People near a collaborative robot should see its state from any side. Six small lamps shine upwards through 4 mm holes in the flat foot of its base, evenly spaced on a 171 mm circle, and we need the piece that spreads their light and closes those holes against dust and splashes. Measured from the base's axis, a round wall of 165 mm diameter rises inside the lamps, and six M10 screw heads, 16 mm across, stand outside them on a 196 mm circle. It carries no load. The volume is 300 a year.

The room is a narrow groove: the wall has a radius of 82.5 mm and the screw heads begin at 90 mm. A plain ring fills it, 165.6 mm inside and 177 mm outside. It slips over the wall with 0.3 mm to spare all round and clears the heads by 1.5 mm. At 5.7 mm wide it covers the 4 mm holes, with 0.7 mm or more left on each side for glue, which seals them and needs no screws.

Acrylic passes the lamps' light, and a translucent grade spreads it. The ring is 8 mm high, a stock sheet thickness, so a laser cuts it in one pass and no face needs machining. The outer edge is what people see, and the laser leaves it smooth. A mould would not pay for 300 plain rings a year.

The model, in FreeCAD:

```python
"""Light ring."""

import FreeCAD as App
import Part
from FreeCAD import Vector

BASE_D = 165
LIGHT_D = 177
LIGHT_H = 8


def make_ring(outside, inside, height):
    outer = Part.makeCylinder(outside / 2, height)
    inner = Part.makeCylinder(inside / 2, height + 2, Vector(0, 0, -1))
    return outer.cut(inner)


result = make_ring(LIGHT_D, BASE_D + 0.6, LIGHT_H)
Part.show(result)
```
